Each end of a carriage must wipe carton dust from its two round guide shafts and leave a film of oil on them, at up to 2 m/s. Taking the centre of the 6 mm shaft as datum, the pocket for the wiper begins 1.6 mm to the side and runs straight out to 19 mm, then ends in a half-round; it is 5.8 mm wide along the shaft, has its roof 3.5 mm above the centre and is open below, down to 5.5 mm. Oil enters 16.5 mm out, 0.5 mm below the centre. With four to a module, 4,000 are used a year, and a dealer should be able to change them without tools.

Felt does both jobs: it holds oil, carries it along from the inlet to the shaft, and catches dust. A steel-rule die cuts the pieces from strip, which is cheap at this number.

The strip is 7 mm thick and goes into the 5.8 mm pocket, so it is squeezed by 1.2 mm and stays put without screw or glue. It comes out from below, but lies 1.5 mm inside the pocket, so that takes a small hook: the wish for no tools is missed.

The piece is 17.4 mm long and 7.5 mm high, which fills the straight part of the pocket up to its roof and covers the oil inlet. Its inner end has a round notch of 2.6 mm radius about the shaft's centre. The shaft's radius is 3 mm, so the felt presses on it by 0.4 mm and keeps touching as it wears.

The model, in CadQuery:

```python
"""Wiper."""

import cadquery as cq

GUIDE_D, GUIDE_Y, GUIDE_Z = 6, 16.5, 45
TUNNEL_W = 36.2
WIPER_T = 7
WIPER_Y = 35.5
WIPER_Z0 = 41
WIPER_Z1 = 48.5
WIPER_PRESS = 0.4


def wiper_outline():
    """About the middle of the guide shaft, on which the notch presses."""
    return (
        cq.Sketch()
        .push([((TUNNEL_W / 2 + WIPER_Y) / 2 - GUIDE_Y, (WIPER_Z0 + WIPER_Z1) / 2 - GUIDE_Z)])
        .rect(WIPER_Y - TUNNEL_W / 2, WIPER_Z1 - WIPER_Z0)
        .reset()
        .circle(GUIDE_D / 2 - WIPER_PRESS, mode="s")
    )


result = (
    cq.Workplane("XY")
    .workplane(offset=-WIPER_T / 2)
    .placeSketch(wiper_outline())
    .extrude(WIPER_T)
)
```
